At the drive end of a driverless truck, two upright lugs hold the bumper off the rounded skirt. Distances in mm, backward from the steering axis, sideways from the middle plane and up from the floor.
- Lugs are centred at ±176. The skirt's outer face there is about 200 back.
- Between them stands a 6 thick bumper plate: outer face 254 back, ends at ±171, heights 68 to 188.
- A cover plate lies on top at height 188 and reaches 278 back.
- A sill lies below, its top at 35, and reaches 266 back.
- A safety scanner in the middle looks out backward and to both sides between heights 35 and 68, so as little as possible may stand in that band.
- Loads: a 1 kN footstep on the cover's edge; a 1 kN kick at the sill.
- 80 a year, indoors.

Everything the lug must join lies in one upright plane, so a single 10 mm plate of S355 does it, laser-cut, tumbled and welded.

Its root on the skirt is 120 mm high. A 1 kN footstep 79 mm out bends that section with only about 3 MPa, so strength there is no issue.

The scanner's band decides the rest. Below height 68 the plate shrinks to a toe 12 mm deep at its outer edge, which runs down to the sill. This keeps the obstruction to 12 × 10 mm and still props the sill. If the toe took the whole 1 kN kick over its 33 mm length, it would see 1,000 × 33/240 = 138 MPa, well inside S355. A 5 mm radius eases the corner where the toe begins, and the upper outer corner is sloped and rounded.

CAD program (OpenSCAD, mm):

```openscad
// Bumper lug.

$fn = 96;

HALF_WIDTH = 356;
CLEARANCE = 30;
PLAN_KNEE_X = -780;
PLAN_TURN = 51;
PLAN_CROWN_R = 430;
PLATE_T = 10;
BRACKET_T = 5;
BUMPER_X = -976;
BUMPER_Y = 176;
BUMPER_TOP = 188;
BUMPER_FACE = BUMPER_X + 12;
SCAN_GAP = [CLEARANCE + BRACKET_T, 68];

// Points of an arc about centre, from one angle to another.
function arc(centre, r, from, to) =
    let (steps = ceil(abs(to - from) * $fn / 360))
    [for (i = [0 : steps])
        let (a = from + (to - from) * i / steps)
        centre + r * [cos(a), sin(a)]];

// The outside of the skirt's crown.
function skirt_x(y) =
    let (centre = PLAN_KNEE_X - HALF_WIDTH / tan(PLAN_TURN) + PLAN_CROWN_R / sin(PLAN_TURN))
    centre - sqrt(pow(PLAN_CROWN_R, 2) - pow(y, 2));

// Origin on the floor in the lug's own middle plane, 710 ahead of the steering axis; backward is -x.
module bumper_lug() {
    front = skirt_x(BUMPER_Y - PLATE_T / 2);
    sill = SCAN_GAP[0];
    gap = SCAN_GAP[1];
    top_r = 30;
    gap_r = 5;

    rotate([90, 0, 0])
        linear_extrude(height = PLATE_T, center = true)
            polygon(concat(
                [[front, gap], [front, BUMPER_TOP], [BUMPER_X + 22, BUMPER_TOP]],
                arc([BUMPER_X + top_r, BUMPER_TOP - 22 - top_r * tan(22.5)], top_r, 135, 180),
                [[BUMPER_X, sill], [BUMPER_FACE, sill]],
                arc([BUMPER_FACE + gap_r, gap - gap_r], gap_r, 180, 90)
            ));
}

bumper_lug();
```
